An encoder measures how far a vehicle's steering unit has swivelled, up to 100 degrees each way, and this gear drives its shaft. The mating gear has 50 teeth, module 2, 20 degrees, and is 10 mm wide from Z 0 to 10; the shafts are 75 mm apart. The encoder's 10 mm shaft comes down from above and ends at Z 2, with a flat 4 mm from its axis between Z 2 and 20. A fixed plate lies overhead at Z 22, and a bearing ring leaves 110 mm of radius round the large gear's axis. The load is only the encoder's own friction, in a greased, closed space. 60 a year.

The centre distance settles the teeth: 2 x 75 / 2 - 50 = 25, so the encoder turns twice as far as the unit. At a tip radius of 27 mm it stays 8 mm inside the bearing ring.

The teeth are 10 mm wide, like the mating gear's. Above them a 30 mm hub rises to Z 21, 1 mm under the plate, and gives room for an M5 set screw at Z 15.5, clear of the teeth and square on the shaft's flat. That locks the angle without a keyway.

I turn it from C45 bar, which holds the small thread well, ream the 10 mm bore and hob the teeth. With 0.15 mm of backlash the reading can be off by 0.15 / 50 rad, or 0.17 degrees of swivel. The load is too small to call for hardening.

The model, in FreeCAD:

```python
"""Encoder pinion."""

import math
import FreeCAD as App
import Part
from FreeCAD import Vector

BACKLASH = 0.15
SWIVEL_MODULE = 2
ENCODER_TEETH = 25
SWIVEL_GEAR_W = 10
PX = Vector(1, 0, 0)
UP = Vector(0, 0, 1)


def chamfered(profile):
    """The corners of a profile; a third number at a corner is its chamfer."""
    out = []
    for before, here, after in zip(profile[-1:] + profile, profile, profile[1:] + profile[:1]):
        if len(here) == 2:
            out.append(here)
            continue
        for other in (before, after):
            share = here[2] / math.dist(here[:2], other[:2])
            out.append(tuple(a + (b - a) * share for a, b in zip(here[:2], other[:2])))
    return out


def turned(profile):
    """The solid that a profile of (radius, z) sweeps about Z."""
    # drawn on -X, so that the seam falls in a gap between the teeth
    points = [Vector(-r, 0, z) for r, z in chamfered(profile)]
    return Part.Face(Part.makePolygon(points + points[:1])).revolve(Vector(0, 0, 0), UP, 360)


def gear(module, teeth, z):
    """The outline of involute teeth of 20 degrees, one of them on +X."""
    pitch = module * teeth / 2
    base, root, tip = pitch * math.cos(math.radians(20)), pitch - 1.25 * module, pitch + module + 0.1
    involute = lambda r: math.tan(math.acos(base / r)) - math.acos(base / r)
    half = lambda r: (math.pi - BACKLASH / module) / 2 / teeth + involute(pitch) - involute(max(r, base))
    point = lambda r, a: Vector(r * math.cos(a), r * math.sin(a), z)
    start, edges = max(base, root), []
    for k in range(teeth):
        a, b = 2 * math.pi * k / teeth, 2 * math.pi * (k + 1) / teeth
        rise = [point(r, a - half(r)) for r in (start, (2 * start + tip) / 3, tip)]
        fall = [point(r, a + half(r)) for r in (tip, (2 * start + tip) / 3, start)]
        if root < start:
            edges.append(Part.makeLine(point(root, a - half(root)), rise[0]))
        edges.append(Part.Arc(*rise).toShape())
        edges.append(Part.makeLine(rise[-1], fall[0]))
        edges.append(Part.Arc(*fall).toShape())
        if root < start:
            edges.append(Part.makeLine(fall[-1], point(root, a + half(root))))
        edges.append(Part.Arc(point(root, a + half(root)), point(root, (a + b) / 2), point(root, b - half(root))).toShape())
    return Part.Wire(edges)


ENCODER_TIP = SWIVEL_MODULE * (ENCODER_TEETH + 2) / 2
ENCODER_HUB_R, ENCODER_HUB_TOP = 15, 21
ENCODER_SET_Z = (SWIVEL_GEAR_W + ENCODER_HUB_TOP) / 2
ENCODER_PINION_PROFILE = [(ENCODER_TIP, 0), (ENCODER_TIP, SWIVEL_GEAR_W), (ENCODER_HUB_R, SWIVEL_GEAR_W), (ENCODER_HUB_R, ENCODER_HUB_TOP, 0.5), (5, ENCODER_HUB_TOP, 0.5), (5, 0, 0.5)]


def toothed(profile, module, teeth, z, width):
    """A turned blank with teeth cut between z and z + width."""
    gaps = Part.makeCylinder(module * (teeth + 4) / 2, width, Vector(0, 0, z))
    gaps = gaps.cut(Part.Face(gear(module, teeth, z)).extrude(UP * width))
    return turned(profile).cut(gaps)


pinion = toothed(ENCODER_PINION_PROFILE, SWIVEL_MODULE, ENCODER_TEETH, 0, SWIVEL_GEAR_W)
# the set screw hole, begun 1 mm outside the hub
pinion = pinion.cut(Part.makeCylinder(5 / 2, 14 + 1, Vector(ENCODER_HUB_R + 1, 0, ENCODER_SET_Z), PX * -1))

result = pinion
Part.show(result)
```
